- Job: a fixed sleeve through a robot joint's hollow motor shaft, which keeps the cables off the spinning steel.
- Datum: outer face of the joint's rear cap; z runs toward the output.
- Rear cap: floor from z = 0 to 2.5, with a Ø39 hole. It holds the sleeve, which goes in from outside without screws.
- Motor shaft: Ø39 bore from z = 9.5 to 126, up to 3,490 rpm. It must not be touched.
- Output flange: Ø38.4 guide from z = 126.5 to 130.7, turning at up to 130°/s. An O-ring in it, at z = 128.6, seals on a Ø38 surface; its free bore is about Ø37.5.
- Beyond the guide there is free room up to z = 136.
- Cables and plugs need at least 33 mm clear, and slide and twist inside.
- Greased surroundings, 5 to 40 °C.
- 800 a year.

The shaft's bore and the O-ring leave little choice outside: Ø38 gives 0.5 mm of clearance all round in the shaft and fits the seal. A 1.5 mm wall then leaves a 35 mm bore.

I turn it from acetal bar. Acetal slides well against cable sleeves and a greased O-ring, and is springy enough to snap in.

At the rear, a Ø44 collar stops on the cap. In front of it a Ø39 neck, 2.7 mm long, takes the 2.5 mm floor, and a Ø39.6 barb catches 0.3 mm a side. A cone in front of the barb lets it be pressed through.

The far end reaches z = 131.2, just past the guide, which carries it. There the outside falls to Ø37.2 over 1.2 mm, so the tip enters the O-ring without cutting it. Both bore mouths are chamfered for the cables, 1.5 mm at the rear and 0.8 mm at the front.

The model, in CadQuery:

```python
"""Large liner. Here z = 0 is the seat of the joint's frame; the brief's datum, the rear cap's outer face, lies at z = -38."""

import math
import cadquery as cq

SEAL_WIDTH = 4
CAP_HEIGHT = 16
CAP_FLOOR = 2.5
LINER_WALL, LINER_COLLAR, LINER_BARB = 1.5, 2, 0.3
LINER_GUIDE = 4.2
LINER_CONE = (0.4, 1.2)

gear_z = 44
sleeve_l = 4
spline_h = 40
liner_bore = 35
brake_l = 18

liner_d = liner_bore + 2 * LINER_WALL
brake_z = -sleeve_l - brake_l
cap_z = brake_z - CAP_HEIGHT
flange_z = gear_z + spline_h
nose_z = flange_z + SEAL_WIDTH
guide_z = nose_z + 0.5


def chamfered(points):
    """An outline in which a third number chamfers that corner."""
    out = []
    for before, corner, after in zip(points[-1:] + points, points, points[1:] + points[:1]):
        if len(corner) == 2:
            out.append(corner)
            continue
        for other in (before, after):
            share = corner[2] / math.dist(corner[:2], other[:2])
            out.append((corner[0] + (other[0] - corner[0]) * share, corner[1] + (other[1] - corner[1]) * share))
    return out


# Between collar and barb, where the cap's floor lies
neck, catch = liner_d + 1, cap_z + CAP_FLOOR + 0.2

r, bore = liner_d / 2, liner_bore / 2
rear, end = cap_z - LINER_COLLAR, guide_z + LINER_GUIDE + 0.5
barb = neck / 2 + LINER_BARB
fall, length = LINER_CONE

outline = [
    (r + 3, rear, 1),
    (r + 3, cap_z),
    (neck / 2, cap_z),
    (neck / 2, catch),
    (barb, catch),
    (barb, catch + 0.5),
    (r, catch + 3),
    # The end that goes through the O-ring
    (r, end - length),
    (r - fall, end),
    (bore, end, 0.8),
    (bore, rear, 1.5),
]

result = (
    cq.Workplane("XZ")
    .polyline(chamfered(outline))
    .close()
    .revolve(360, (0, 0, 0), (0, 1, 0))
)
```
